- Stiffens a top-hinged cargo door and hangs it from a hinge hidden inside the body. One stands near each side edge of the door.
- Datum: a point on the body side's outer face; x outward, y up.
- Door skin: inner face at x = −4, from y = 64 to 639.
- Two 20 mm square cross rails lie on the skin at y = 102 and 585, and end against this part.
- Hinge axis at (−32, 688), with a 14 mm press-in plastic bush. The door turns 90°.
- The fixed edge of the opening, with its seal, lies within 69 mm of that axis. It reaches in to x = −19 up to y = 650, and to x = −7 above that. Along the bottom of the opening it ends at y = 82. The roof is 38 above the axis.
- Gas strut of 70 N on an M8 pin at (−105, 358).
- Half the door weighs 20 N.
- Damp. 100 a year.

Stiffener, hinge arm and strut lug all lie in one plane, so a single flat profile does all three: 5 mm 5052 sheet, laser-cut. The alloy welds to the cross rails.

The arm has to pass round the fixed edge through the whole 90°. I make its neck an arc about the hinge axis, with an inner radius of 74 mm, so its 5 mm gap to the seal stays the same at every angle. The neck is 24 mm wide. The straight arm from the neck to the eye stays 4 mm clear of the fixed edge with the door fully open. Strut and weight together can't put more than 70 + 20 = 90 N on the hinge. At 86 mm from the neck's middle that is 7.7 N m, and over 480 mm³ it gives 16 MPa.

Below the neck a spine 24 mm deep lies along the skin, covers the 20 mm rails, and ends at y = 88, clear of the lower seal edge. A rounded lug swells out to the strut's pin, with an 8.2 mm hole. The bush's seat is reamed after cutting, because it takes a press fit.

The part in FreeCAD (millimetres):

```python
"""Door rib. Stiffener and hidden gooseneck hinge arm in one; u in the names is x, outward, and v is y, up."""

import math
import FreeCAD as App
import Part
from FreeCAD import Vector

WALL = 4
HINGE_UV = (-32, 688)
STRUT_FOOT_UV = (-105, 358)
NECK_R, NECK_W, HINGE_EYE_R = 74, 24, 15
PIN_HOLE = 8.2
DOOR_TUBE, DOOR_RAIL_V = 20, (102, 585)
PLATE = 5
Z = Vector(0, 0, 1)


def outline(points):
    """A closed outline; a third number on a point is that corner's own radius."""
    corners = []
    for i, p in enumerate(points):
        corner = Vector(p[0], p[1], 0)
        if len(p) < 3:
            corners.append((corner, None, corner))
            continue
        before, after = points[i - 1], points[(i + 1) % len(points)]
        a = (Vector(before[0], before[1], 0) - corner).normalize()
        b = (Vector(after[0], after[1], 0) - corner).normalize()
        half = a.getAngle(b) / 2
        reach = p[2] / math.tan(half)
        middle = corner + (a + b).normalize() * (p[2] / math.sin(half) - p[2])
        corners.append((corner + a * reach, middle, corner + b * reach))
    edges = []
    for i, (start, middle, end) in enumerate(corners):
        edges.append(Part.LineSegment(corners[i - 1][2], start).toShape())
        if middle is not None:
            edges.append(Part.Arc(start, middle, end).toShape())
    return Part.Face(Part.Wire(edges))


def drill(shape, points, d, depth):
    """Holes about z, reaching depth to each side of their points."""
    for u, v in points:
        shape = shape.cut(Part.makeCylinder(d / 2, 2 * depth, Vector(u, v, -depth), Z))
    return shape


HINGE_BUSH_D = 14

(hu, hv), (fu, fv) = HINGE_UV, STRUT_FOOT_UV
inner, foot = -WALL - DOOR_TUBE - 4, DOOR_RAIL_V[0] - DOOR_TUBE / 2 - 4
spine = outline([(-WALL, foot, 2), (-WALL, hv - NECK_R - 4), (inner, hv - NECK_R - 8), (inner, fv + 55, 20), (fu - 28, fv, 13), (inner, fv - 55, 20), (inner, foot, 6)])

# Gooseneck, cut off at the wall and at the top of the hinge eye
top = hv + HINGE_EYE_R
neck = Part.makeCylinder(NECK_R + NECK_W, PLATE, Vector(hu, hv, 0))
neck = neck.cut(Part.makeCylinder(NECK_R, PLATE, Vector(hu, hv, 0)))
neck = neck.common(Part.makeBox(200, 200, PLATE, Vector(-WALL - 200, top - 200, 0)))

# Arm from the neck to the hinge, with the eye as its round end
arm_end = hu - NECK_R - NECK_W / 2
arm_low = top - NECK_W
eye_top = Vector(hu, top, 0)
eye_low = Vector(hu - math.sqrt(HINGE_EYE_R**2 - (hv - arm_low)**2), arm_low, 0)
arm = Part.Face(Part.Wire([
    Part.LineSegment(Vector(arm_end, top, 0), eye_top).toShape(),
    Part.Arc(eye_top, Vector(hu + HINGE_EYE_R, hv, 0), eye_low).toShape(),
    Part.LineSegment(eye_low, Vector(arm_end, arm_low, 0)).toShape(),
    Part.LineSegment(Vector(arm_end, arm_low, 0), Vector(arm_end, top, 0)).toShape(),
]))

rib = neck.fuse(arm.extrude(Z * PLATE)).fuse(spine.extrude(Z * PLATE)).removeSplitter()
rib = drill(rib, [HINGE_UV], HINGE_BUSH_D, 10)
rib = drill(rib, [STRUT_FOOT_UV], PIN_HOLE, 10)

result = rib
Part.show(result)
```
